Please design the rotating shaft of a racing drone's motor, 4,000 a year. Heights are from the lower bearing's lower face.

- Bearings: 4 mm bore, at 0 to 4 and 8.5 to 12.5; the inner rings are 5.6 mm outside, and the shaft must slide through them.
- Rotor bell: aluminium, 5.5 mm bore from 14.1 to 17.3, pressed on.
- Propeller: 5.05 mm bore, 17.3 to 24.3, clamped against the bell by a flanged M5 lock nut 7.2 mm high.
- Below the lower bearing: a 0.2 mm shim and a 0.6 mm E-clip for a 3.2 mm groove, with 0.05 mm of end play. There is room down to -3.5.

It runs at 21,000 rpm with 6.5 N of upward thrust. The lock nut can drag with 1.6 N m while someone holds the bell. Every gram counts, and it gets damp.

The journal has to stay hard and round in the bearings while the stud above stays tough. I turn it from 16MnCr5, case-harden the journal, and grind it together with the bell's seat so that the two run true. Nickel plating keeps off rust.

The journal is 3.99 mm and slides in the bearings. At 12.5 mm a 5.4 mm step rests on the upper inner ring and touches nothing outside it. A 6.8 mm collar above gives the bell a face to seat on. The bell's seat is 5.52 mm, 0.02 mm tight; its lower part is knurled against the nut's drag.

Above that is a 5 mm stud to 32.5 mm, which centres the propeller and takes the nut. The nut's top is at 31.5 mm: a stud to 31 mm would end 0.5 mm inside it, with its bevelled end in the nylon ring that locks the nut. At 32.5 mm the full thread runs up to 32 mm, and so passes right through the ring. A 2.5 mm hole, 10 mm deep, saves about 0.4 g. With it, 1.6 N m still makes only about 150 MPa of shear at the thread root. The clip's groove starts 0.2 mm below the bearing, and the shaft ends at -2 mm.

CAD program (CadQuery, mm):

```python
"""Motor shaft. The stud's thread and the seat's knurl, from the collar up to 15.5 mm, are drawn plain."""

import cadquery as cq

spoke_z0 = 14.1
hub_z0 = spoke_z0
hub_z1 = 17.3
tube_z = 12.5
journal_d, step_d, step_h, collar_d, seat_d, seat_tight, stud_d = 3.99, 5.4, 0.4, 6.8, 5.5, 0.02, 5  # slides in the bearings; M5 propeller stud
end_play, shim_t, clip_t, groove_d, groove_w = 0.05, 0.2, 0.6, 3.2, 0.65  # DIN 6799 3.2, on its groove's lower flank; the shim is picked from 0.1 to 0.3 to set the end play
clip_z = -end_play - shim_t - clip_t
shaft_z0 = -2
shaft_z1 = 32.5  # full thread passes the lock nut's top, at 31.5
shaft_hole_d = 2.5
shaft_hole_depth = 10


def turned(profile):
    """The half section (radius, z) of a round piece."""
    return cq.Workplane("XZ").polyline(profile).close()


def shaft_profile():
    j, seat, top = journal_d / 2, (seat_d + seat_tight) / 2, clip_z + groove_w
    return [(0, shaft_z0), (j - 0.3, shaft_z0), (j, shaft_z0 + 0.3), (j, top - groove_w), (groove_d / 2, top - groove_w), (groove_d / 2, top), (j, top), (j, tube_z), (step_d / 2, tube_z),
            (step_d / 2, tube_z + step_h), (collar_d / 2, tube_z + step_h), (collar_d / 2, hub_z0), (seat, hub_z0), (seat, hub_z1 - 0.6), (stud_d / 2, hub_z1 - 0.2), (stud_d / 2, shaft_z1 - 0.5),
            (stud_d / 2 - 0.5, shaft_z1), (shaft_hole_d / 2, shaft_z1), (shaft_hole_d / 2, shaft_z1 - shaft_hole_depth), (0, shaft_z1 - shaft_hole_depth - 0.75)]


shaft = turned(shaft_profile()).revolve(360, (0, 0, 0), (0, 1, 0))

result = shaft
```
